Carrier bars on a belt conveyor need guiding along the straight runs, above and below, on both sides. Heights are from the shafts' centre line, lengths from the middle of the conveyor.

- Bolts to the flat outer face of a steel web, with M8 threads 70 mm up, at 160, 478, 538, 732 and 792 mm each way.
- The bars are steel, 25 wide and 6 thick. Their ends stand 9.5 mm out from the web's face, with the underside 90.5 mm up.
- A bar with its load puts about 8 N on each end, passing at up to 0.5 m/s, unlubricated.
- Curved end guides start 826 mm from the middle; one pair can move 4 mm inward.
- Station brackets clamp against the outer side, 30 mm from the web.
- An M8 sensor looks at the bar ends at the middle, 93.5 mm up.
- 100 a year.

Steel sliding dry on a guide calls for a plastic one, and at 8 N an end HDPE is ample. It is sawn from 30 mm strip, 80 mm high, which also gives the brackets their seat.

A router cuts one groove 10 mm deep and 6.4 mm wide, leaving 0.2 mm above and below the bar and 0.5 mm at its end. The length is 1,638 mm, so 3 mm of gap remains when the end guide has moved in by its full 4 mm, and 1.4 mm when the strip is also 15 °C warmer than when it was fitted. The bars cross that gap, so each groove wall flares by 1 mm over the last 6 mm and a bar can't catch on the edge.

Two round holes and eight slots, all 9 mm wide, take the M8 bolts. The hole at the middle, drawn at 8 mm, is tapped M8 x 1 and holds the sensor, which a nut locks from outside. The strip is symmetrical end to end, so one piece serves all four places.

The strip needs room to grow. HDPE outgrows the steel web by about 0.13 mm per metre and °C, so 15 °C of warming moves the outer holes and the ends by up to 1.6 mm, while round 9 mm holes would give only 0.5 mm. So the eight from 478 mm outward are slots, 13 mm long along the strip, which give 2.5 mm each way. The two holes at 160 mm are round and hold the middle in place. The bolts in the slots are tightened lightly, with thread locker, so that the strip can slide; where a bracket clamps it fast, the growth only squeezes it by about 2 MPa, which HDPE bears easily.

CAD program (OpenSCAD, mm):

```openscad
// Track.
// Wear strip; the ends of the carrier bars run in its groove.

$fn = 96;
eps = 0.01;

STEP = 127;
STEPS = 16;
CENTRES = STEP * STEPS;
PULLEY_R = 80.15;
BELT_T = 2.35;
CLEAT_H = 8;
CARRIER_R = PULLEY_R + BELT_T + CLEAT_H;
CARRIER_T = 6;
GUIDE_T = 30;
GUIDE_IN = 55;
GUIDE_OUT = 135;
GROOVE_DEPTH = 10;
END_GUIDE_L = 190;
GUIDE_BOLT_Z = 70;
TAKE_UP = 4;
GUIDE_HOLES = [for (s = [-1, 1], y = [160, 478, 538, 732, 792]) s * y];

TRACK_PLAY = 0.2;
FLARE = 1;  // every groove opens by the flare at each joint
FLARE_L = 6;
GROOVE = [CARRIER_R - TRACK_PLAY, CARRIER_R + CARRIER_T + TRACK_PLAY];
TRACK_GROWTH = 2;  // play of the slots, as HDPE outgrows the steel web
TRACK_GAP = 3;  // least gap at each end
TRACK_L = CENTRES - 2 * (END_GUIDE_L + TAKE_UP + TRACK_GAP);

// A whole outline from its half on the +x side.
function mirrored(half) =
    concat(half, [for (i = [len(half) - 1 : -1 : 0]) [-half[i][0], half[i][1]]]);

// The groove's outline at one end, from its inner to its outer wall.
function groove_mouth(end) = [
    [end - FLARE_L, GROOVE[0]],
    [end, GROOVE[0] - FLARE],
    [end + eps, GROOVE[0] - FLARE],
    [end + eps, GROOVE[1] + FLARE],
    [end, GROOVE[1] + FLARE],
    [end - FLARE_L, GROOVE[1]]
];

// A slot along x, which lets a screw move by play each way.
module slot(d, play) {
    hull()
        for (x = [-play, play])
            translate([x, 0]) circle(d = d);
}

module track_profile() {
    difference() {
        translate([-TRACK_L / 2, GUIDE_IN])
            square([TRACK_L, GUIDE_OUT - GUIDE_IN]);
        for (y = GUIDE_HOLES)
            translate([y, GUIDE_BOLT_Z])
                if (abs(y) == 160)
                    circle(d = 9);  // these hold the middle in place
                else
                    slot(9, TRACK_GROWTH);
        // home sensor, tapped M8 x 1
        translate([0, CARRIER_R + CARRIER_T / 2])
            circle(d = 8);
    }
}

module track() {
    // length along y, height along z, thickness along x
    rotate([90, 0, 90])
        difference() {
            linear_extrude(GUIDE_T)
                track_profile();
            translate([0, 0, -eps])
                linear_extrude(GROOVE_DEPTH + eps)
                    polygon(mirrored(groove_mouth(TRACK_L / 2)));
        }
}

track();
```
